Steel links carry the brush deck and the squeegee of a floor scrubbing robot. This is the bearing in each link's eye; 2,400 are needed a year.
- Link: 8 mm thick, with a reamed eye of 16 mm.
- Pivot: a fixed stainless shoulder screw, 11.98 mm thick and 10 mm long between its head and the face that it is screwed to.
- Motion: slow swings, through 40 degrees at most.
- Load: 510 N across the pivot, when the deck is driven against an obstacle.
- The link must not rub on the face beside it.
- It must be free to tilt on the pivot by at least 0.5 degrees each way, so that the deck follows an uneven floor.
- Dirty water and detergent; no greasing.

Slow swings in dirty water suit phosphor bronze on stainless steel, with no grease and no rolling parts to rust. The bush is turned from bar.

Its body is 16.05 mm for a press fit in the 16 mm eye, with a tapered end to start it. The bore is turned to 12.15 mm, and pressing closes it by about 0.04. That leaves 0.13 mm of play on the screw. Over the bush's length of 9.5 mm the link can tilt by 0.8 degrees each way, as the deck needs.

A flange, 22 mm across and 1.5 mm thick, keeps the link off its neighbour. Flange and link together take 9.5 of the shoulder's 10 mm, so 0.5 mm stays free and the screw can be tightened fully.

The pressure is low: 510 N over 12 x 9.5 mm is 4.5 MPa.

The part in build123d (millimetres):

```python
"""Link bush."""

from build123d import *

PIVOT_D = 12
LINK_T = 8
BUSH_D = 16
BUSH_FLANGE = 1.5


def outline(corners):
    """A flat shape through corners (x, y) or (x, y, radius)."""
    if sum(a[0] * b[1] - a[1] * b[0] for a, b in zip(corners, [*corners[1:], corners[0]])) < 0:
        corners = corners[::-1]
    with BuildSketch() as shape:
        Polygon(*[c[:2] for c in corners], align=None)
        for x, y, r in (c for c in corners if len(c) > 2):
            fillet(shape.vertices().sort_by_distance((x, y, 0))[0], r)
    return shape.sketch


def turned(profile):
    """Revolves (diameter, z) corners about z."""
    revolve(Plane.XZ * outline([(d / 2, *rest) for d, *rest in profile]), Axis.Z)


BUSH_OUTSIDE = [(22, 0), (22, BUSH_FLANGE), (BUSH_D + 0.05, BUSH_FLANGE), (BUSH_D + 0.05, BUSH_FLANGE + LINK_T - 0.5), (BUSH_D - 0.55, BUSH_FLANGE + LINK_T)]
BUSH_BORE = PIVOT_D + 0.15  # pressing in closes it by 0.04; the play that is left lets deck and squeegee roll by 1.5 degrees with the floor

with BuildPart() as part:
    turned([(BUSH_BORE, 0), *BUSH_OUTSIDE, (BUSH_BORE, BUSH_OUTSIDE[-1][1])])

result = part.part
```
